- Middle layer of a small diaphragm air pump: it forms the chamber and passes air to and from two rubber flaps.
- Datum: the diaphragm's axis and this plate's underside.
- Below: it clamps a diaphragm rim, 14 to 16.8 mm across. A 6 mm disc on the diaphragm rises to z = 2.0.
- Above: a flap sheet, 14 x 9.6 x 0.6 mm, centred at y = 1.8, to be squeezed by 0.1 mm under a cover plate. Its corners are rounded 4 mm at the +y end, 1 mm at the other.
- Flaps: 3 mm wide at x = ±3, hinged at y = -0.5, round tips centred at y = 2.5, 0.6 mm slits. The inlet flap (+3) lifts 0.9 mm toward the chamber, the outlet flap away from it.
- Both neighbouring plates are 19 x 22 mm, with 2.2 mm screws on a 14 x 17 mm grid. Each has 1.5 mm pins, 1.5 mm long, at x = ±3.6, y = -9.2.
- Air to 30 kPa; 30,000 a year.

Air left in the chamber at the end of a stroke only compresses and expands, which costs pressure. So I keep the chamber small round the moving disc.

- **Chamber:** 2.3 mm deep, 0.3 mm more than the disc's rise. It narrows from 14 to 10 mm and holds 0.26 mL, where a straight bore would hold 0.35 mL.
- **Thickness:** 4.8 mm, the sum of chamber 2.3, roof 1.0, room for the inlet flap 1.0 and sheet recess 0.5.
- **Sheet recess:** 0.5 mm deep for a 0.6 mm sheet, a 17% squeeze once the plates meet. Its unequal corners accept the sheet one way round.
- **Ports:** two 1.6 mm holes. The outlet hole lies under its flap's tip, with 0.7 mm of seat each side. The inlet hole lies 2 mm nearer the hinge, where the flap lifts least and can't cover it.
- **Making:** ABS, injection-moulded. Every recess opens up or down, so the mould needs no slides. Two through holes take the pins of both neighbours.

CAD program (OpenSCAD, mm):

```openscad
// Chamber plate.

$fn = 96;

DRAFT = 0.6;
SCREW_CLEAR = 2.5;
STACK = [19, 22];
SCREW_GRID = [14, 17];
DOWELS = [[3.6, -9.2], [-3.6, -9.2]];
DOWEL_D = 1.5;
CHAMBER_D = 14;
CHAMBER_DEEP = 2.3;
SHEET_SIZE = [14, 9.6];
SHEET_THICK = 0.6;
SHEET_SEAT = 0.5;
CHAMBER_THICK = 4.8;
FLAP_X = 3;
FLAP_Y = 2.5;
FLAP_WIDE = 3;
FLAP_LONG = 3;
FLAP_SLIT = 0.6;
FLAP_PORT = 1.6;

eps = 0.01;
seat = CHAMBER_THICK - SHEET_SEAT;

// A drafted hole along z, d across at its foot and wider at its top.
module post_hole(d, high) {
    translate([0, 0, -eps])
        cylinder(h = high + 2 * eps,
                 r1 = d / 2 - eps * tan(DRAFT),
                 r2 = d / 2 + (high + eps) * tan(DRAFT));
}

// One layer of the pump's stack.
module stack_plate(thick, hole = SCREW_CLEAR) {
    corner = 2;
    difference() {
        hull()
            for (x = [-1, 1], y = [-1, 1])
                translate([x * (STACK[0] / 2 - corner), y * (STACK[1] / 2 - corner), 0])
                    cylinder(h = thick, r1 = corner, r2 = corner - thick * tan(DRAFT));
        for (x = [-1, 1], y = [-1, 1])
            translate([x * SCREW_GRID[0] / 2, y * SCREW_GRID[1] / 2, 0])
                post_hole(hole, thick);
    }
}

// A flap's outline, `more` larger at its sides and tip.
module flap_room(x, more, z0, z1) {
    wide = FLAP_WIDE + 2 * more;
    translate([x, FLAP_Y, z0])
        linear_extrude(z1 - z0)
            union() {
                circle(d = wide);
                translate([-wide / 2, -FLAP_LONG])
                    square([wide, FLAP_LONG]);
            }
}

// The flap sheet's outline, `more` larger all round; its two large corners key it in its seat.
module sheet_blank(more) {
    x = SHEET_SIZE[0] / 2 + more;
    y = SHEET_SIZE[1] / 2 + more;
    r_top = 4 + more;
    r_bottom = 1 + more;
    translate([0, FLAP_Y - 0.7, 0])
        linear_extrude(SHEET_THICK)
            hull()
                for (side = [-1, 1]) {
                    translate([side * (x - r_top), y - r_top]) circle(r_top);
                    translate([side * (x - r_bottom), r_bottom - y]) circle(r_bottom);
                }
}

module chamber() {
    slope = 2 / CHAMBER_DEEP;
    translate([0, 0, -eps])
        cylinder(h = CHAMBER_DEEP + eps, r1 = CHAMBER_D / 2 + eps * slope, r2 = CHAMBER_D / 2 - 2);
}

difference() {
    stack_plate(CHAMBER_THICK);
    chamber();
    translate([0, 0, seat]) sheet_blank(0.2);
    flap_room(FLAP_X, FLAP_SLIT, seat - 1, seat + eps);  // the inlet flap lifts in here
    for (dowel = DOWELS)
        translate(dowel) post_hole(DOWEL_D + 0.15, CHAMBER_THICK);
    for (port = [[FLAP_X, FLAP_Y - 2], [-FLAP_X, FLAP_Y]])
        translate([port[0], port[1], -eps])
            cylinder(h = CHAMBER_THICK + 2 * eps, d = FLAP_PORT);
}
```
